- The core of a thumbscrew that clamps a sliding telescope on a pair of loupes.
- Datum: underside of the plastic knob, which is 9.5 mm across, 2.4 high at the edge and 2.7 at the centre. The knob must turn the stud and pull on it without slipping.
- Below the datum: a washer with a 3.2 mm bore, then a slot 4.2 mm wide.
- Female thread M3 × 0.5 from 5.8 to 10.8 below; the hole ends at 12.0.
- Worst tension 350 N, when a telescope is pulled forward and its post tips about the clamp's edge.
- Loosened and tightened by hand; wiped with disinfectant.
- 8,000 a year.

At 8,000 a year, and with a head to form, cold heading suits better than turning. I take 304 stainless, headed, trimmed to a hexagon, thread rolled and passivated.

The knob is moulded over the head. The hexagon, 5 mm across flats and 0.9 mm high, keys it against turning. It sits 0.9 mm above the knob's underside, so plastic lies beneath it to take the pull: 350 N on 14.6 mm² is 24 MPa.

Under the head, 1.6 mm of plain 3 mm shank passes through that plastic and a little beyond, which gives the mould a round face to close on. Then comes a short neck at the rolling diameter, where the thread runs out.

The stud is 12 mm long under its head. Its tip is 11.1 mm below the knob, past the whole female thread and 0.9 mm short of the bottom. The thread's 5.03 mm² sees 70 MPa.

The part in CadQuery (millimetres):

```python
"""Stud. z = 0 under the head."""

import math

import cadquery as cq

LEAD = 0.35
STUD_D, STUD_PITCH, STUD_L, STUD_SHANK_L, STUD_NECK_L = 3, 0.5, 12, 1.6, 0.8
STUD_BLANK_D = STUD_D - 0.65 * STUD_PITCH
STUD_AF = 5
STUD_HEAD_H = 0.9


def section(outside, inside):
    """The half section between two outlines."""
    return cq.Workplane("XZ").polyline([(d / 2, z) for d, z in outside + inside[::-1]]).close()


neck, thread = -STUD_SHANK_L, -STUD_SHANK_L - STUD_NECK_L
stud = section([(STUD_D, 0), (STUD_D, neck), (STUD_BLANK_D, neck - LEAD), (STUD_BLANK_D, thread), (STUD_D, thread),
                (STUD_D, LEAD - STUD_L), (STUD_D - 2 * LEAD, -STUD_L)],
               [(0, 0), (0, -STUD_L)]).revolve(360, (0, 0, 0), (0, 1, 0))
head = cq.Workplane("XY").polygon(6, STUD_AF / math.cos(math.pi / 6)).extrude(STUD_HEAD_H)

result = stud.union(head)
```
